Between a rover's gearmotor and its wheel hub we want a shaft that takes the wheel's side loads, so the gearhead sees torque only.

From the gearhead's face outward: its pilot ends at 2 mm, inside a 24 mm bore. Its output shaft, 10 mm across, ends at 18 and has a key 3 mm wide and 14 long, whose top is 6.2 mm from the axis. Two bearings of 17 mm bore, with a spacer between, fill 5 to 26 mm. The aluminium hub reaches from 26 to 40. Its sleeve is 20 mm outside, and its inside will be cut to suit you. One M5 screw, its head on a 2 mm cap that covers the hub's outer end, holds the hub on from outside and must clamp the bearings' inner rings too.

Peak torque is 12 N m, and the wheel bends the shaft with up to 23 N m at the hub. Six to a rover, twelve a year.

The shaft is a sleeve at one end and a hexagon at the other. The 10 mm bore with its keyway slips over the gearhead's output. Above the keyway 2.1 mm of wall is left, and the key presses its side with about 130 MPa at 12 N m, so I use stainless steel. 303 turns easily. The keyway ends at 18 mm against solid metal, where a broach can't run out, so it is spark-eroded from the open end.

A 20.5 mm collar from 2.5 to 5 mm clears the pilot by 0.5 and gives the inner bearing its shoulder. The 17 mm seat stops at 25.5, short of the outer bearing's face, so the hub presses on the ring and not on the shaft.

A milled hexagon, 12 mm across flats, drives the hub and leaves 3 mm of sleeve at its corners. Even if it took all the bending alone it would see about 130 MPa. It ends at 39.5, again 0.5 short, so the M5 screw draws the whole stack tight.

CAD program (build123d, mm):

```python
"""Wheel shaft."""

from math import dist
from build123d import *

EDGE = 0.5  # lead-in chamfer
PITCH = {3: 0.5, 4: 0.7, 5: 0.8, 6: 1.0, 8: 1.25, 10: 1.5}
HUB_HEX = 12
HUB_TOP = 40
GEAR_SHAFT = 10
GEAR_SHAFT_TO = 18
KEY_W = 3
WHEEL_BEARING = (17, 30, 7)  # 6903
HOUSING_WALL = 5
BEARING_GAP = 7
STACK_TOP = HOUSING_WALL + 2 * WHEEL_BEARING[2] + BEARING_GAP
SHAFT_COLLAR, SHAFT_BACK, SHAFT_POCKET, SHAFT_TAP, KEYWAY_TOP = 20.5, 2.5, 18, 12, 6.4


def profile(*points):
    """Half section of a round piece: (radius, z), or (radius, z, chamfer)."""
    corners = []
    for before, p, after in zip(points[-1:] + points[:-1], points, points[1:] + points[:1]):
        if len(p) == 2:
            corners.append(p)
        else:
            corners += [tuple(a + (b - a) * p[2] / dist(p[:2], q[:2]) for a, b in zip(p[:2], q[:2])) for q in (before, after)]
    with BuildSketch(Plane.XZ) as sketch:
        Polygon(*corners, align=None)
    return sketch.sketch


r, seat_top, top = WHEEL_BEARING[0] / 2, STACK_TOP - EDGE, HUB_TOP - EDGE
with BuildPart() as shaft:
    revolve(profile((GEAR_SHAFT / 2, SHAFT_BACK, EDGE), (SHAFT_COLLAR / 2, SHAFT_BACK, EDGE), (SHAFT_COLLAR / 2, HOUSING_WALL), (r, HOUSING_WALL), (r, seat_top, EDGE),
                    (0, seat_top), (0, SHAFT_BACK + SHAFT_POCKET), (GEAR_SHAFT / 2, SHAFT_BACK + SHAFT_POCKET)), Axis.Z)
    with BuildSketch(Plane.XY.offset(seat_top)):
        RegularPolygon(HUB_HEX / 2, 6, major_radius=False)
    extrude(amount=top - seat_top)
    with Locations((0, 0, top)):
        Hole((5 - PITCH[5]) / 2)
        Hole(2.5, SHAFT_TAP)
    with Locations((0, 0, SHAFT_BACK)):  # keyway to DIN 6885, 3 x 3
        Box(KEYWAY_TOP, KEY_W, GEAR_SHAFT_TO - SHAFT_BACK, align=(Align.MIN, Align.CENTER, Align.MIN), mode=Mode.SUBTRACT)

result = shaft.part
```
